Two wheels in a drilling machine's head turn on fixed studs of one design: a gear in the hand traverse, and a drum that balances the spindle's weight. Each wheel has a 16 mm bore, is 25 mm long, and starts 3 mm from the mounting face, where an M12 hole is threaded at least 18 mm deep. The drum loads its stud steadily, with 315 N at 12 mm and up to 845 N at 24 mm from the face, both the same way. Forcing the handwheel puts up to 2.7 kN on the gear's stud, 22 mm from the face. Movement is slow and by hand or feed. The wheel must come off without removing the stud. Yearly need is 240.

One turned piece of C45 does it: an M12 end 16 mm long, a 22 x 3 mm collar that sets the wheel off the face, and a journal of 15.95 mm. A circlip sits 28.2 mm from the face, which gives the 25 mm wheel 0.2 mm of end play and lets it come off forwards. A 2 mm slot in the end takes a screwdriver.

A forced handwheel bends the journal's root by 51 N m, about 130 MPa. The thread's relief is the weak place: 9.4 mm across, it would see 59 N m, or 730 MPa, if the collar carried nothing. So the collar must sit tight on the face, where its edge, 11 mm from the axis, turns that moment into 5.4 kN of pull, or 78 MPa. A screwdriver slot limits how hard it is drawn up, so both studs need checking at service.

The model, in FreeCAD:

```python
"""Idler stud."""

import FreeCAD as App
import Part
from FreeCAD import Vector

RUN = 0.05
CLIP_GROOVES = {16: 15.2, 20: 19, 22: 21, 28: 26.6, 30: 28.6, 32: 30.3, 50: 47, 55: 52}  # DIN 471: the groove's diameter
CLIP_T = {16: 1, 20: 1.2, 22: 1.2, 28: 1.5, 30: 1.5, 32: 1.5, 50: 2, 55: 2}  # the ring's thickness
CLIP_GROOVE_W = {1: 1.1, 1.2: 1.3, 1.5: 1.6, 2: 2.15}  # the groove's width, by that thickness
SCROLL_Z = (18, 23)
SCROLL_CHEEK_T = 2
DRUM_L = SCROLL_Z[1] + SCROLL_CHEEK_T


def rectangle(u0, u1, v0, v1):
    return [(u0, v0), (u1, v0), (u1, v1), (u0, v1)]


def turned(profile):
    """Revolves a closed profile of (r, z) about z."""
    points = [Vector(r, 0, z) for r, z in profile]
    face = Part.Face(Part.makePolygon(points + points[:1]))
    return face.revolve(Vector(0, 0, 0), Vector(0, 0, 1), 360)


def stepped(start, *steps, lead=0.5):
    """The profile of a shaft from (diameter, end) steps, with a lead-in at both ends."""
    corners, z = [], start
    for d, end in steps:
        corners += [(d / 2, z), (d / 2, end)]
        z = end
    first, last = corners[0][0], corners[-1][0]
    corners = [(first - lead, start), (first, start + lead), *corners[1:-1], (last, z - lead), (last - lead, z)]
    return [(0, start), *corners, (0, z)]


def clip_groove(d, z):
    play = (CLIP_GROOVE_W[CLIP_T[d]] - CLIP_T[d]) / 2
    return turned(rectangle(CLIP_GROOVES[d] / 2, d / 2 + 1, z - play, z + CLIP_T[d] + play))


def thread_relief(d, pitch, shoulder, way):
    """DIN 76: the groove in which a thread ends, on that side of its shoulder."""
    return turned(rectangle(d / 2 - 0.75 * pitch, d / 2, shoulder, shoulder + way * 2 * pitch))


def make_stud(d, collar, length):
    """An M12 stud for an idler or a drum, with a collar and a circlip groove."""
    stud = turned(stepped(-16, (12, 0), (round(d) + 6, collar), (d, collar + length + 4)))
    stud = stud.cut(thread_relief(12, 1.75, 0, -1))
    stud = stud.cut(clip_groove(round(d), collar + length))
    stud = stud.cut(Part.makeBox(24, 2, 2, Vector(-12, -1, collar + length + 2)))
    return stud.removeSplitter()


def make_idler_stud():  # for the traverse idler and the balance drum
    return make_stud(16 - RUN, 3, DRUM_L + 0.2)


result = make_idler_stud()
Part.show(result)
```
